- Covers both optical ports of a transceiver until the fibres go in; pulled out by finger, and reusable. 200,000 a year.
- Datum (mm): centre line; y rearward from the cage stop; z up from the module's underside.
- Ports: axes x ±3.125, z 4.3; at least 4.69 high, with an open latch passage above; 4.79 wide at the mouth, y -9.0, narrowing evenly to 4.65 at y -0.95.
- The wall between them is cut down to z 6.1 ahead of y -7.1, with a 1.4 radius in the corner.
- Inside each port, a Ø2.9 ferrule barrel begins at y -0.1. Nothing may touch its bore.
- A folded handle lies beside the ports, its front at y -9.4, with a finger tab above z 8.9.
- Neighbouring modules: 14.25 apart.

Rubber grips without scratching the ports and can be pulled out again and again, so I mould the plug in EPDM, in one piece.

A full-size prong would jam in a tapered port. The prongs start at 4.65 and taper 0.5° a side, as the port does, which leaves about 0.07 on each side all along. Only two short ribs on each prong grip: 4.99 across both, so 0.10 a side at the mouth and 0.14 deeper in. The latch passages above stay open, so the plug does not seal the ports; its hollow prongs cover the barrels.

Each prong reaches y 1.5, past the barrel's mouth. Its bore, Ø3.2 at the tip, passes round the Ø2.9 barrel with 0.12 to spare and touches nothing optical. The bore also evens out the rubber's thickness, and stops 1.5 short of the front.

A thin web bridges the low wall between the ports. The grip is a block 13.2 wide and 3.25 deep; its back stands 0.05 ahead of the folded handle.

The part in CadQuery (millimetres):

```python
"""Dust plug."""

import cadquery as cq

PLAY = 0.1
SCOOP_Z = 6.1
PORT = 4.69
PORT_PITCH = 6.25
AXIS_Z = 4.3
PORTS = [(side * PORT_PITCH / 2, AXIS_Z) for side in (-1, 1)]
PLUG_W, PLUG_Z, PLUG_Y, PLUG_R = 13.2, (-0.2, 7.0), (-12.7, -9.45), 0.25
PRONG_W, PRONG_END, PRONG_DRAFT, PRONG_BORE, PLUG_SKIN, WEB_END = 4.65, 1.5, 0.5, 3.2, 1.5, (-8.2, -7.5)
RIB_R, RIB_GRIP, RIB_END = 0.4, 0.15, -4.0  # only a short rib on each side of a prong grips the port, by 0.1 at its drafted mouth


def rounded(width, height, radius, centres):
    """A sketch of equal rounded rectangles at these centres."""
    return cq.Sketch().push(centres).rect(width, height).reset().vertices().fillet(radius)


def across(y):
    """The section plane at y, drawn in x and z; its normal points to the front."""
    return cq.Workplane("XZ", origin=(0, y, 0))


front, back = PLUG_Y
plug = (
    across(back)
    .placeSketch(rounded(PLUG_W, PLUG_Z[1] - PLUG_Z[0], 2 * PLUG_R, [(0, sum(PLUG_Z) / 2)]))
    .extrude(back - front, taper=1)
    .faces("<Y").edges().fillet(PLUG_R)
)

prongs = (
    across(back)
    .placeSketch(rounded(PRONG_W, PRONG_W, 0.5, PORTS))
    .extrude(back - PRONG_END, taper=PRONG_DRAFT)
    .faces(">Y").edges().chamfer(0.25)
)
plug = plug.union(prongs)

rib_x = PORT / 2 + RIB_GRIP - RIB_R
ribs = [(x + side * rib_x, z) for x, z in PORTS for side in (-1, 1)]
plug = plug.union(across(back).pushPoints(ribs).circle(RIB_R).extrude(back - RIB_END))
for x, z in ribs:
    tip = cq.Solid.makeCone(RIB_R, RIB_R / 4, 2 * RIB_R, cq.Vector(x, RIB_END, z), cq.Vector(0, 1, 0))
    plug = plug.union(cq.Workplane(obj=tip))

# web, which fills the scoop in the wall between the ports
low, high = SCOOP_Z + PLAY / 2, AXIS_Z + PORT / 2
web = (
    cq.Workplane("YZ")
    .polyline([(back, low), (WEB_END[0], low), (WEB_END[1], high), (back, high)])
    .close()
    .extrude(PORT_PITCH / 2, both=True)
)
plug = plug.union(web)

bores = (
    across(PRONG_END)
    .pushPoints(PORTS)
    .circle(PRONG_BORE / 2)
    .extrude(PRONG_END - front - PLUG_SKIN, taper=1)
)
result = plug.cut(bores)
```
